The tilting head of a robot wrist holds the reducer for the tool flange. Origin: where tilt axis Y crosses flange axis X.

- Tilt reducer's case: flange seat at Y +70, 184 pilot, 224 rim, twenty M8 on a 204 circle.
- Opposite support: bearing 95 × 120 × 13 behind a seal 95 × 120 × 8, the seal's outer face at Y −88.
- Flange reducer's case: seat at X 145, 160 pilot, 200 rim, twenty M8 on a 180 circle.
- Inside, two mitre gears of 88 pitch diameter mesh round the origin, in grease that must stay in and be changeable.
- The fork behind comes to 142 from the tilt axis.
- End buffers meet the head 128 from Y, at Z ±102.
- Tilt gauge: its pin comes in parallel to Y, at X −118, Z 0, and needs a notch at Y +70.
- Flange gauge: its bracket stands on a flat at Y +97, on two M5 at X 122 and 136.
- Hose stay: it lies on a pad 116 from X, midway between −Y and −Z, on two M6 at X 110 and 130.
- Peak torque: 3.1 kN m about Y, 1.8 about X.
- Light weight matters. 50 a year.

Two reducers at right angles and a gear room between them suggest two short drums that run into each other, in one piece. I cast it in A356-T6 in a printed sand mould: light, with the hollow as cast, and no die to pay for.

The drum about Y has a radius of 118, which carries the 224 rim and clears the fork by 24, or by 17 at one small lug. The nose has a radius of 100 to match the other reducer, with flats at Z ±102 for the buffers.

The gear passage into the nose leaves only 22 of wall under part of the tilt reducer's seat. Four of its twenty threads lie there, so they are 14 deep instead of 26 and stay blind to the grease. At 3.1 kN m each screw carries 1.5 kN.

The bearing seat is bored 0.05 under size, because aluminium grows more than the steel ring when warm. Threaded holes for plugs, above and below, let grease in and out.

The part in CadQuery (millimetres):

```python
"""Swing housing. A5 is the tilt axis, A6 the flange axis."""

import math
import cadquery as cq

FINE = 1.5  # pitch of the grease plugs' threads
COARSE = {5: 0.8, 6: 1, 8: 1.25, 16: 2}
CORE = {5: 4.2, 6: 5, 8: 6.8}
DRILL_POINT, LEAD_IN = 118, 0.8
FACING = {  # X direction and normal
    "+Z": ((1, 0, 0), (0, 0, 1)),
    "-Z": ((1, 0, 0), (0, 0, -1)),
    "+X": ((0, 0, -1), (1, 0, 0)),
    "+Y": ((1, 0, 0), (0, 1, 0)),
    "-Y": ((1, 0, 0), (0, -1, 0)),
}


def at(way, x=0, y=0, z=0):
    """A place on a face that looks that way."""
    x_dir, normal = FACING[way]
    return cq.Workplane(cq.Plane((x, y, z), x_dir, normal))


def turned(spots, section):
    """Revolves a half section of (radius, height) points at each of the spots."""
    tool = cq.Workplane("XZ").polyline(section).close().revolve(360, (0, 0), (0, 1)).val()
    return spots.eachpoint(lambda spot: tool.moved(spot), True)


def drill_tip(d):
    return d / 2 / math.tan(math.radians(DRILL_POINT / 2))


def drilled(spots, d, depth):
    return turned(spots, [(0, 1), (d / 2, 1), (d / 2, -depth), (0, -depth - drill_tip(d))])


def tapped(spots, thread, depth, pitch=0):
    core = thread - pitch if pitch else CORE[thread]
    end = depth + 2 * COARSE[thread]
    return turned(spots, [
        (0, 1), (thread / 2, 1), (thread / 2, -depth),
        (core / 2, -depth), (core / 2, -end), (0, -end - drill_tip(core)),
    ])


def tapped_through(spots, thread, wall, pitch=0):
    return tapped(spots, thread, wall + 2.5 * COARSE[thread], pitch)


def bored(spot, d, depth):
    """A seat with a lead-in."""
    r = d / 2
    return turned(spot, [(0, 0), (r + LEAD_IN, 0), (r, -LEAD_IN), (r, -depth), (0, -depth)])


SHORT_REACH = 32
GAUGE_GAP = 1
GAUGE_BAR = (25, 14)
GAUGE_FOOT = (-70, -40)
GAUGE_BRACKET_SCREWS = [(-62, 0), (-48, 0)]

A5_BODY, A5_RIM, A5_FLANGE, A5_HEIGHT, A5_BOLT_CIRCLE = 184, 224, 46, 60, 204
A6_BODY, A6_FLANGE, A6_HEIGHT, A6_BOLT_CIRCLE = 160, 50, 75, 180

SWING_BEARING = (95, 120, 13)
SWING_SEAL = (95, 120, 8)
A5_FACE = 116
SWING_R, SWING_SIDE, NOSE_R, A6_FACE = 118, -88, 100, 195
SWING_FACE, NOSE_FACE = A5_FACE - A5_FLANGE, A6_FACE - A6_FLANGE
FLANGE_HUB_R = 78
A6_GAUGE_X, A6_GAUGE_Y = 184, FLANGE_HUB_R + GAUGE_GAP + SHORT_REACH
GAUGE_FLAT_Y = A6_GAUGE_Y - GAUGE_BAR[1]
HOSE_STAY_PLACE = cq.Workplane(cq.Plane((0, 0, 0), (1, 0, 0), (0, -1, -1))).workplane(offset=116)  # X along A6
HOSE_STAY_PAD, HOSE_STAY_WIDTH = (100, 140), 35
HOSE_STAY_SCREWS = [(110, 0), (130, 0)]
WARM_FIT = 0.05  # keeps the bearing tight in the warm housing

# Nose
nose_pad = (
    cq.Workplane("XY")
    .box(NOSE_FACE - 20, 84, 2 * (NOSE_R + 2))
    .edges("|Z").fillet(6)
    .translate(((NOSE_FACE + 20) / 2, 0, 0))
)
housing = (
    at("+X").circle(NOSE_R).extrude(NOSE_FACE)
    .union(nose_pad)
    .cut(at("+Y", y=SWING_FACE).circle(A5_RIM / 2 + 2).extrude(40))
    .cut(at("-Y", y=SWING_SIDE).circle(NOSE_R).extrude(40))
)

# Drum about the tilt axis
drum = (
    at("+Y", y=SWING_SIDE).circle(SWING_R).extrude(SWING_FACE - SWING_SIDE)
    .edges("<Y").fillet(16)
    .edges(">Y").fillet(3)
)
housing = housing.union(drum)
housing = housing.union(at("-Y", -SWING_R + 2, SWING_FACE).circle(9).extrude(20))  # lug of the A5 notch

hose_pad = (
    HOSE_STAY_PLACE
    .center(sum(HOSE_STAY_PAD) / 2, 0)
    .rect(HOSE_STAY_PAD[1] - HOSE_STAY_PAD[0], HOSE_STAY_WIDTH)
    .extrude(-22)
    .edges("|(0,1,1)").fillet(6)
)
housing = housing.union(hose_pad)

# Flat for the A6 gauge's bracket
flat_x0, flat_x1 = A6_GAUGE_X + GAUGE_FOOT[0] - 1, A6_GAUGE_X + GAUGE_FOOT[1] + 5
gauge_flat = (
    cq.Workplane("XY")
    .box(flat_x1 - flat_x0, GAUGE_BAR[1], 84)
    .translate(((flat_x0 + flat_x1) / 2, GAUGE_FLAT_Y + GAUGE_BAR[1] / 2, 0))
)
housing = housing.cut(gauge_flat)

# Cavity
cavity = (
    cq.Workplane("XY")
    .polyline([
        (0, SWING_SIDE), (54, SWING_SIDE), (54, -61), (88 - 14, -61),
        (88, -61 + 14), (88, SWING_FACE), (0, SWING_FACE),
    ])
    .close()
    .revolve(360, (0, 0), (0, 1))
)
nose_passage = cq.Workplane("YZ").center(-8, 0).slot2D(32 + 2 * 56, 2 * 56, 90).extrude(NOSE_FACE)
housing = housing.cut(cavity).cut(nose_passage)

# Seats and holes
a5_seat, a6_seat = at("+Y", y=SWING_FACE), at("+X", NOSE_FACE)
plug, drain = at("+Z", 0, -10, SWING_R - 2), at("-Z", 0, -10, -SWING_R)
a5_long_screws = a5_seat.polarArray(A5_BOLT_CIRCLE / 2, 45, 270, 16, rotate=False)
a5_short_screws = a5_seat.polarArray(A5_BOLT_CIRCLE / 2, -27, 54, 4, rotate=False)
a6_screws = a6_seat.polarArray(A6_BOLT_CIRCLE / 2, 9, 360, 20, rotate=False)

for holes in (
    bored(a5_seat, A5_BODY, A5_HEIGHT - A5_FLANGE + 1),
    bored(a6_seat, A6_BODY, A6_HEIGHT - A6_FLANGE + 1),
    bored(at("-Y", y=SWING_SIDE), SWING_BEARING[1] - WARM_FIT, SWING_SEAL[2] + SWING_BEARING[2]),
    tapped(a5_long_screws, 8, 26),
    tapped(a5_short_screws, 8, 14),
    tapped(a6_screws, 8, 20),
    plug.circle(13).extrude(4),
    tapped_through(plug, 16, 30, FINE),
    tapped_through(drain, 16, 30, FINE),
    tapped(at("+Y", A6_GAUGE_X, GAUGE_FLAT_Y).pushPoints(GAUGE_BRACKET_SCREWS), 5, 9),
    drilled(at("+Y", -SWING_R, SWING_FACE), 6, 1),  # a shallow hole for the gauge's pin
    tapped(HOSE_STAY_PLACE.pushPoints(HOSE_STAY_SCREWS), 6, 13),
):
    housing = housing.cut(holes, clean=False)

result = housing
```
